Wanted, 12 a year: a right-handed propeller for an underwater vehicle's port stern thruster, which must push well both ahead and astern. It turns in a duct of 284 mm bore and is driven by a steel hexagon core, 28 mm across flats and 44 mm long, bonded in it. A washer 37 x 3 mm lies on the core's aft end and one of 50 x 3 mm on its fore end. The cap behind and the fixed hub ahead are about 60 mm across; struts begin 7 mm ahead of the fore washer. Surge takes 12 N m at 1100 rpm, and reversing up to 24 N m and 930 N. It works in sea water.

Twisted blades at a dozen a year do not pay for a mould, so the propeller is sintered from PA12 powder, which also stands sea water.

Three broad blades reach a 139 mm radius, which leaves 3 mm to the duct. Their sections are lenses, alike on both faces and both edges, so they work the same way ahead and astern. Thickness falls from about 20 mm at the hub to under 5 mm at the tip. In the worst case each blade takes 310 N at about 97 mm radius. That bends its root by 21 N m and gives roughly 12 MPa, modest for PA12. A 3 mm blend eases the root.

The hub is 60 mm across, to run on from its neighbours, and 50 mm long. Its hexagon is 28.3 mm across flats, which leaves room for the bond, and a recess at each end takes a washer flush.

The part in build123d (millimetres):

```python
"""Port propeller. z runs forward along the shaft, from 42 mm behind the hub's aft end."""

import math
from build123d import *

SIDES = (-1, 1)
HUB_R = 30
HUB_Z = (42, 92)
PROP_R = 139
BLADES = 3
BLADE_Z = 67
BLADE_EDGE = 1.6
BLADE_ROWS = [(20, 14, 21, 22), (60, 29, 18, 16), (100, 44, 15, 10), (142, 60, 13, 4.5)]  # radius, half width, half rise, thickness
BLADE_BLEND = 3
CORE_FLATS = 28
HUB_WASHERS = {"Nut washer": (13, 37, 3), "Thrust washer": (17, 50, 3)}  # ISO 7093
ABOVE = (Align.CENTER, Align.CENTER, Align.MIN)


def rod(d, z0, z1, mode=Mode.ADD):
    with Locations((0, 0, z0)):
        Cylinder(d / 2, z1 - z0, align=ABOVE, mode=mode)


CORE_Z = HUB_Z[0] + HUB_WASHERS["Nut washer"][2], HUB_Z[1] - HUB_WASHERS["Thrust washer"][2]
WASHER_Z = HUB_Z[0], CORE_Z[1]


def hexagon(across, z0, z1, mode=Mode.ADD):
    with BuildSketch(Plane.XY.offset(z0)) as sketch:
        RegularPolygon(across / 2, 6, major_radius=False)
    extrude(sketch.sketch, z1 - z0, mode=mode)


tip = PROP_R
hand = 1

with BuildPart() as blade:
    for r, half, rise, thickness in BLADE_ROWS:
        with BuildSketch(Plane((r, 0, BLADE_Z), (0, half, hand * rise), (1, 0, 0))):
            chord, edge = math.hypot(half, rise), BLADE_EDGE / 2
            with BuildLine():
                for s in SIDES:
                    ThreePointArc((s * chord, s * edge), (0, s * thickness / 2), (-s * chord, s * edge))
                    Line((-s * chord, s * edge), (-s * chord, -s * edge))
            make_face()
    loft()
    Cylinder(tip, 2 * HUB_Z[1], rotation=(0, 0, 180), mode=Mode.INTERSECT)
with BuildPart() as prop:
    rod(2 * HUB_R, *HUB_Z)
    with PolarLocations(0, BLADES, 180):
        add(blade.part)
    fillet(prop.edges(Select.NEW).filter_by(lambda e: e.length > 10), BLADE_BLEND)
    hexagon(CORE_FLATS + 0.3, *HUB_Z, Mode.SUBTRACT)
    for (_, outer, t), z in zip(HUB_WASHERS.values(), WASHER_Z):
        rod(outer + 1, z, z + t, Mode.SUBTRACT)

result = prop.part
```
